Three of these join a slide-in battery to a toy's circuit board, 600,000 a year; two carry the supply and one a sensor signal. Each is soldered under a 0.8 mm board at a 1.3 mm hole and must press with about 0.5 N on a gold pad that lies 2.85 mm below the board's underside and 11.8 mm from the hole's centre. The battery arrives from the hole's side and leaves the same way, the pad lies in a slot 3.2 mm wide that runs out in an 18° ramp, and the supply current is 2.1 A on average, 4.4 A at full throttle and 6.4 A at most.

It has to be spring and conductor at once, so I use phosphor bronze strip, 0.2 mm thick and 2.4 mm wide, gilt to suit the pad. At 600,000 a year it is stamped and formed in a progressive die.

From a 3 mm soldered foot the leaf slopes down at 18°, like the slot's ramp, so the arriving battery lifts it gently. After the contact point the toe turns up and can't snag as the battery leaves.

The sprung length is 8.4 mm. Its stiffness is 3 x 110,000 x 0.0016 / 8.4³ = 0.9 N/mm, so the free leaf must stand about 0.6 mm lower than the seated shape drawn here. Bending stress is then 0.5 x 8.4 / 0.016 = 260 MPa, which hard bronze bears. At 4.4 A the leaf itself gives off about 0.04 W; the contact point adds to that, which needs a test.

A 0.8 mm tang bends up through the hole and is soldered there, so the spring force doesn't peel the foot off its pad.

CAD program (CadQuery, mm):

```python
"""Battery contact. A leaf that is soldered flat under the board: foot along +x, top face on z = 0, the hole's centre at x = -0.4."""

import math
import cadquery as cq

CASE_SPLIT = 18.3
PCM_TOP = CASE_SPLIT - 0.15
BOARD_Z = 21.0
CONTACT_T = 0.2
CONTACT_W = 2.4
CONTACT_R = 0.8
CONTACT_FOOT, CONTACT_SLOPE, CONTACT_TOE, CONTACT_TOE_ANGLE = 3.0, 18, 1.4, 50
TANG_W = 0.8
TANG_R = 0.6
TANG_L = 0.5


def contact_leg():
    """The straight length that brings the knee of a contact down on the battery's pad."""
    t, r, slope = CONTACT_T, CONTACT_R, math.radians(CONTACT_SLOPE)
    return (BOARD_Z - PCM_TOP - t - (2 * r + t) * (1 - math.cos(slope))) / math.sin(slope)


t, r = CONTACT_T, CONTACT_R
leg = contact_leg()
toe_angle = CONTACT_TOE_ANGLE - CONTACT_SLOPE
slope, rise = math.radians(CONTACT_SLOPE), math.radians(toe_angle)

# chords of the two bends, per unit of radius
root_x, root_z = math.sin(slope), math.cos(slope) - 1
knee_x, knee_z = math.sin(rise) + math.sin(slope), math.cos(slope) - math.cos(rise)

leaf = (
    cq.Workplane("XZ")
    .moveTo(0, 0)
    # along the top face to the tip of the toe
    .lineTo(CONTACT_FOOT, 0)
    .tangentArcPoint(((r + t) * root_x, (r + t) * root_z))
    .polarLine(leg, -CONTACT_SLOPE)
    .tangentArcPoint((r * knee_x, r * knee_z))
    .polarLine(CONTACT_TOE, toe_angle)
    .polarLine(t, toe_angle - 90)
    # and back along the underside
    .polarLine(CONTACT_TOE, toe_angle + 180)
    .tangentArcPoint((-(r + t) * knee_x, -(r + t) * knee_z))
    .polarLine(leg, 180 - CONTACT_SLOPE)
    .tangentArcPoint((-r * root_x, -r * root_z))
    .lineTo(0, -t)
    .close()
    .extrude(CONTACT_W / 2, both=True)
)

# a tang that is soldered through the board, so that the leaf's force does not peel its pad
outer = TANG_R + t
c = math.sqrt(0.5)
tang = (
    cq.Workplane("XZ")
    .moveTo(0, 0)
    .threePointArc((-TANG_R * c, TANG_R - TANG_R * c), (-TANG_R, TANG_R))
    .lineTo(-TANG_R, TANG_R + TANG_L)
    .lineTo(-outer, TANG_R + TANG_L)
    .lineTo(-outer, TANG_R)
    .threePointArc((-outer * c, TANG_R - outer * c), (0, -t))
    .close()
    .extrude(TANG_W / 2, both=True)
)

result = leaf.union(tang)
```
